This part closes a mains-powered laboratory stirrer from below and lets cooling air in. Plan positions are from the motor shaft, +y to the rear; heights are from the bench.

- Housing edge: 220 wide at y −90, sides bowed at R620 and running in 1.2° to the rear wall at y 120 (corners R15); front arc R320 at y −206 (corners R9). The edge is an R1400 arch, crown z 33 at y 20.
- Housing bosses, M4, 8 across: ends at z 44 at (±80, −90) and (±80, 74); at z 22 at (0, −192).
- Mains inlet body: 27.5 × 31, centred at x 22, z 38 in the rear wall.
- Fan: 56 across, z 9 to 16.5; shaft end at z 7.2.
- Four rubber feet, 20 across and 3 high, at (±78.5, −161) and (±78.5, 91).

With 180 N on the top and the unit's own 36 N, each rear foot carries about 67 N, or one foot 108 N if the unit rocks. Drips fall from above, and no 12 mm finger may enter. We need 20,000 a year.

The base has to follow a curved edge, reach five bosses and breathe without letting drips in. At 20,000 a year one moulding does all this. PC-ABS V0 is flame-retardant, as an enclosure round mains parts should be.

A band follows the housing's outline, but the tub below is only 184 wide. The band therefore overhangs it by up to 18 mm, and drips fall clear of the 17 vents in each side. These are 3.5 mm wide and run upward, so the mould opens without slides. Nine slots, 44 × 2, feed the fan.

Walls and floor are 2.5 mm. The floor's inner face is at z 5.5, which leaves 3.5 mm under the fan. Hollow pillars rise to the bosses, each with a shallow socket that centres its boss. The screw head bears on a 2.5 mm web, so an M4 × 10 screw has 7.5 mm left for the thread. A notch in the rear edge takes the inlet. Its floor, at z 22, is 0.5 mm below the inlet's body, and its drafted sides are 0.6 mm clear of the body near the floor. A gap of 0.1 mm would be too small: the inlet can sit 0.2 mm low or to one side on its screws, and would then keep the base from closing. The inlet's flange is 44 wide, reaches z 21 and still covers the notch.

The model, in CadQuery:

```python
"""Base."""

from math import cos, radians, sin, tan
import cadquery as cq

DRAFT, EDGE_R, CORNER_R = 2, 3, 9
WALL = 2.5
HALF_W = 110
WIDEST_Y = -90
BOW_R = 620
SIDE_TAPER = 1.2
REAR_Y = 120
REAR_R = 15
DECK_Y = -106
SEAM = (20, 33, 1400)  # y and z of the arch's crown, and its radius
NOSE_Y, NOSE_Z, NOSE_R, CHIN_LEAN = -206, 15, 320, 30
BOSS_Z = 44
BASE_SCREWS = [(x, y) for x in (-80, 80) for y in (-90, 74)]
NOSE_SCREW, NOSE_BOSS_Z, NOSE_FLOOR_Z = (0, -192), 22, 11
INLET_X, INLET_Z, INLET_W, INLET_H = 22, 38, 27.5, 31  # IEC 60320 C14 with fuse drawer
SHELF = (15, 20.5, 2000)
TUB_W, TUB_FRONT, TUB_REAR, TUB_R, FOOT_H = 184, -178, 108, 14, 3
VENTS, VENT_PITCH, VENT_W = 17, 7.5, 3.5
FLOOR_SLOT_W, FLOOR_SLOT_PITCH = 2, 5.5  # narrow, as in the bottom of a fire enclosure
up = lambda z: cq.Workplane("XY", origin=(0, 0, z))
slant = lambda angle: tan(radians(angle))
tilted = lambda origin, angle: cq.Plane(origin, (1, 0, 0), (0, -sin(radians(angle)), cos(radians(angle))))
on_bow = lambda angle, inset: (
    HALF_W - BOW_R + (BOW_R - inset) * cos(radians(angle)),
    WIDEST_Y + (BOW_R - inset) * sin(radians(angle)),
)


def cones(z, places, d, length, taper=DRAFT):
    """Drafted bosses or cored holes: d across on the plane, and wider along the length."""
    wide, narrow = d / 2 + abs(length) * slant(taper), d / 2
    direction = cq.Vector(0, 0, 1 if length > 0 else -1)
    pin = cq.Solid.makeCone(narrow, wide, abs(length), cq.Vector(0, 0, 0), direction)
    return up(z).pushPoints(places).eachpoint(lambda loc: pin.moved(loc), True)


def plan(inset, z):
    """The outline of housing and base: bowed sides and round rear corners."""
    front, middle, end = [on_bow(angle, inset) for angle in (-13, 0, SIDE_TAPER)]
    rear_y = REAR_Y - inset
    corner_x = end[0] - (rear_y - end[1]) * slant(SIDE_TAPER)
    setback = (REAR_R - inset) * slant(45 - SIDE_TAPER / 2)
    side = (
        corner_x + setback * sin(radians(SIDE_TAPER)),
        rear_y - setback * cos(radians(SIDE_TAPER)),
    )
    rear = (corner_x - setback, rear_y)
    opposite = lambda point: (-point[0], point[1])
    return (
        up(z)
        .moveTo(*front)
        .threePointArc(middle, end)
        .lineTo(*side)
        .tangentArcPoint(rear, relative=False)
        .lineTo(*opposite(rear))
        .tangentArcPoint(opposite(side), relative=False)
        .lineTo(*opposite(end))
        .threePointArc(opposite(middle), opposite(front))
        .close()
    )


def nose(inset, lean):
    """All that lies behind the bowed front."""
    return (
        cq.Workplane(tilted((0, NOSE_Y, NOSE_Z), lean))
        .center(0, NOSE_R)
        .circle(NOSE_R - inset)
        .extrude(300, both=True)
    )


def below(y, z, radius):
    """All that lies under an arch."""
    return cq.Workplane("YZ").center(y, z - radius).circle(radius).extrude(200, both=True)


def tub(inset):
    """The base's outer body, or the room in it: a band that follows the housing, on a narrower tub."""
    top = SEAM[1] + 1
    outlines = [plan(inset, top).val(), plan(inset + top * slant(DRAFT - 0.5), 0).val()]
    band = (
        cq.Workplane(obj=cq.Solid.makeLoft(outlines, True))
        .intersect(nose(inset, CHIN_LEAN))
        .edges()
        .filter(lambda e: abs(e.Center().x) > 90 and e.Center().y < DECK_Y and 1 < e.Center().z < SEAM[1])
        .fillet(CORNER_R - inset)
        .cut(below(SHELF[0], SHELF[1] + inset, SHELF[2] + inset))
        .faces(cq.selectors.NearestToPointSelector((0, 0, 0)))
        .edges()
        .fillet(max(EDGE_R - inset, 1))
    )
    floor = (
        cq.Sketch()
        .rect(TUB_W - 2 * inset, TUB_REAR - TUB_FRONT - 2 * inset)
        .vertices()
        .fillet(TUB_R - inset)
        .reset()
    )
    lower = (
        up(SEAM[1] - 5)
        .center(0, (TUB_FRONT + TUB_REAR) / 2)
        .placeSketch(floor)
        .extrude(FOOT_H + inset + 5 - SEAM[1], taper=DRAFT)
        .faces("<Z")
        .edges()
        .fillet(max(EDGE_R - inset, 1))
    )
    return band.union(lower)


def base_openings():
    """Vents in both sides and under the fan, and the lower part of the inlet's notch."""
    vents = (
        up(FOOT_H - 1)
        .rarray(TUB_W - 2, VENT_PITCH, 2, VENTS)
        .rect(7, VENT_W)
        .rarray(1, FLOOR_SLOT_PITCH, 1, 9)
        .slot2D(44, FLOOR_SLOT_W)
        .extrude(SHELF[1] + WALL - 1, taper=0.8)
    )
    notch = (
        up(SEAM[1])
        .center(INLET_X, REAR_Y)
        .rect(INLET_W + 1.6, 14)
        .extrude(INLET_Z - INLET_H / 2 - 0.5 - SEAM[1], taper=1)
    )
    return vents, notch


PILLARS = [(BASE_SCREWS, BOSS_Z, FOOT_H + 1), ([NOSE_SCREW], NOSE_BOSS_Z, NOSE_FLOOR_Z)]

base = tub(0).cut(tub(WALL)).intersect(below(*SEAM))
for opening in base_openings():
    base = base.cut(opening)
# Screw pillars, each with a socket for its boss
for places, z, floor in PILLARS:
    base = (
        base.union(cones(z + 2, places, 13, floor - z - 2, 1))
        .cut(cones(z, places, 8.5, 2, 10))
        .cut(cones(z - WALL, places, 9, WALL - z, 1))
        .cut(cones(z, places, 4.5, -3))
    )

result = base
```
